An optical table's top is a bonded sandwich: two steel skins, 1,000 x 1,500 mm, on honeycomb. Design the wall that closes each 1,000 mm side and stiffens its edge. Distances are inward from the skins' edges.

- Skins: 190 mm apart, with 0.1 mm of epoxy at each. Before they go on, the walls are joined to the core and ground with it to one height. 
- Outside: a vinyl band is glued flat to the wall, its back at 11.8 mm.
- Inside: the core starts at 31.3 mm. An 18 x 182 x 935.4 mm damping board stands against it, glued to the wall.
- Corners: the long sides' walls have inner faces 13.3 mm from the long edges. Their flanges are cut at 45°, from 14.8 and 15.3 mm to 27.8 and 28.3 mm from the long and short edges. Epoxy fills the joint.
- Load: a 500 N sideways push.
- Clean-room air, 15 to 30 °C.
- 600 walls a year.

Between the vinyl and the damping board there is 31.3 − 18 − 11.8 = 1.5 mm, so the wall is 1.5 mm sheet. Standing on edge, a flat strip would give the epoxy only that width. I fold a flange along both long edges to make a channel 189.8 mm high. Folding alone does not hold that height to the 0.1 mm of the epoxy; the grinding with the core does. Grinding only takes off, so the wall is folded 0.3 mm over: at a folding tolerance of ±0.3 mm it then loses 0 to 0.6 mm, or up to about 0.3 mm from each 1.5 mm flange.

Galvanised steel needs no paint here, and laser cutting and folding need no special tool.

The flanges point inward, which leaves the outside flat for the vinyl. They are 16 mm wide and end 3.5 mm before the core. If one flange's 13 mm flat takes the whole 500 N push, its epoxy sees 500 / 12,400 = 0.04 MPa.

The board stands 2.4 mm clear of each flange, so it misses the 1.5 mm bend radius.

The wall is 969.4 mm long and stops 2 mm short of the long walls' inner faces. Its flanges are mitred at 45° from just past the bend, which leaves a 0.7 mm joint for epoxy.

The part in build123d (millimetres):

```python
"""Short wall. y = 0 is its outer face, 11.8 mm in from the skins' edges, and +y points inward; x = 0 and z = 0 are the middle of its length and height."""

from build123d import *

TOP_W = 1000
TOP_T = 200
SKIN_T = 5
GRID = 25
BORDER = 37.5
INNER_H = TOP_T - 2 * SKIN_T
BOND = 0.1  # epoxy between the crests and at each skin
STRIP_PITCH = GRID / 2
CORE_H = INNER_H - 2 * BOND
WAVE_H = STRIP_PITCH - BOND
SHEET_T = 1.5
BEND_R = 1.5
WALL_FLANGE, WALL_SHORT = 16, 3.5  # steel channel with mitred flanges
BOARD_T = 18
BOARD_IN = BORDER - WAVE_H / 2 - BOARD_T
WALL_IN = BOARD_IN - SHEET_T


def wall_length(side):
    return side - 2 * (WALL_IN + WALL_SHORT)


side = TOP_W

half, bend = wall_length(side) / 2, BEND_R + SHEET_T
tip = half - (WALL_FLANGE - bend)
with BuildPart() as part:
    with BuildSketch(Plane.YZ):
        with Locations((WALL_FLANGE, 0)):
            RectangleRounded(2 * WALL_FLANGE, CORE_H, bend)
            RectangleRounded(2 * (WALL_FLANGE - SHEET_T), CORE_H - 2 * SHEET_T, BEND_R, mode=Mode.SUBTRACT)
    extrude(amount=half, both=True)
    with BuildSketch():
        Polygon((-half, 0), (half, 0), (half, bend), (tip, WALL_FLANGE), (-tip, WALL_FLANGE), (-half, bend), align=None)
    extrude(amount=CORE_H, both=True, mode=Mode.INTERSECT)

result = part.part
```
